Design the front sill below the drum doors of a solvent cabinet. Heights are from the floor, depths from the cabinet's front plane.

- It closes the front from 100 to 295 high, over 1,545 mm between two posts.
- Behind it run two square tubes, their front faces at depth 2: one from 100 to 140 high, the other from 253 to 293. Both reach back to depth 42.
- A spill tray stands behind them. Its front wall lies at depth 46 to 48 and ends at height 288. Drips from the doorway must fall into the tray.
- Six buffers for a drum cart sit on the front at height 208, at 134, 369 and 604 mm either side of the middle. Each has three M5 screws, 35 apart vertically, going into a strip behind the sill.
- Drums pass over at height 320.
- A door stop is welded along the sill's top, at depth 29 to 33, and rises to 315. The doors' lower edges are at 299.
- Visible; wiped with solvent. 40 a year.

One sheet can close the front and reach back over the tray, so I make the sill from 2 mm 304, laser-cut and folded once. That thickness fills the step between the tubes and the front plane.

The face is 196.5 high. Its top flange lies over the upper tube and reaches to depth 52, which is 4 beyond the tray wall's inner face, so a drip off its edge lands in the tray. A separate top strip would need a long visible weld just where liquid runs. The flange's crest is at 296.5, leaving 23.5 under a passing drum and 2.5 under the doors; the door stop on it leaves 5.

On a level flange, dammed by the stop, drips on the front 29 mm could run down the face instead of into the tray. So I fold the flange 2° past square, to fall 1.7 toward the tray. The face rises 1.5 above 295 for this, and the flange clears the upper tube by 0.2. Only a drip on the front 4, where the sheet bends, still runs down the face.

I ask the stop's designer for drain notches along its foot, 2 high, 30 wide and 100 apart. The flange is at 295.6 under the stop's front, so the stop also needs 0.7 off its foot, with its top still at 315. The post between the doors stands at the same depth, and I ask its designer for the same 0.7. The side walls behind the doorway are notched for the flange's ends from depth 40, up to 295. The flange is at 295.2 there, so I ask their designer for notches 0.3 higher.

Eighteen clearance holes of 5.5 take the buffers' screws. They are cut with the outline, so the buffers line up without marking out. The strip behind holds the threads, as 2 mm of sheet is too thin for them. The face is grained to hide scuffs.

The part in CadQuery (millimetres):

```python
"""Sill."""

import cadquery as cq

BASE = 100
TUBE = 40
SHEET = 2
SPLIT = 1585
SILL = 295
MIDDLE = (TUBE + SPLIT) / 2
INSIDE = SHEET + TUBE
BAY_W = SPLIT - TUBE
SILL_D = INSIDE + 10
CREST = SILL + 1.5  # lets the falling flange clear the upper tube
SIN = 0.0349  # of 2 degrees, the flange's fall toward the tray
COS = (1 - SIN**2) ** 0.5
BEND = CREST - 2 * SHEET  # height of the bend's axis
FLAT = (SILL_D - 2 * SHEET * (1 + SIN)) / COS  # length of the flange behind the bend
PAD_X = [MIDDLE + side * (134 + 235 * i) for side in (-1, 1) for i in range(3)]
PAD_Z = 208
PAD_SCREWS = (-35, 0, 35)


def make_sill():
    """A sheet with a flange folded toward -z, 2 degrees past square, at inside radius SHEET. y is the height from the floor, -z the depth from the front plane."""
    return (
        cq.Workplane("YZ")
        .moveTo(BASE, 0)
        .lineTo(BEND, 0)
        .tangentArcPoint((BEND + 2 * SHEET * COS, -2 * SHEET * (1 + SIN)), relative=False)
        .line(-FLAT * SIN, -FLAT * COS)
        .line(-SHEET * COS, SHEET * SIN)
        .line(FLAT * SIN, FLAT * COS)
        .tangentArcPoint((BEND, -SHEET), relative=False)
        .lineTo(BASE, -SHEET)
        .close()
        .extrude(BAY_W / 2, both=True)
        .copyWorkplane(cq.Workplane("XY"))
        .pushPoints([(x - MIDDLE, PAD_Z + z) for x in PAD_X for z in PAD_SCREWS])
        .hole(5.5)
    )


result = make_sill()
```
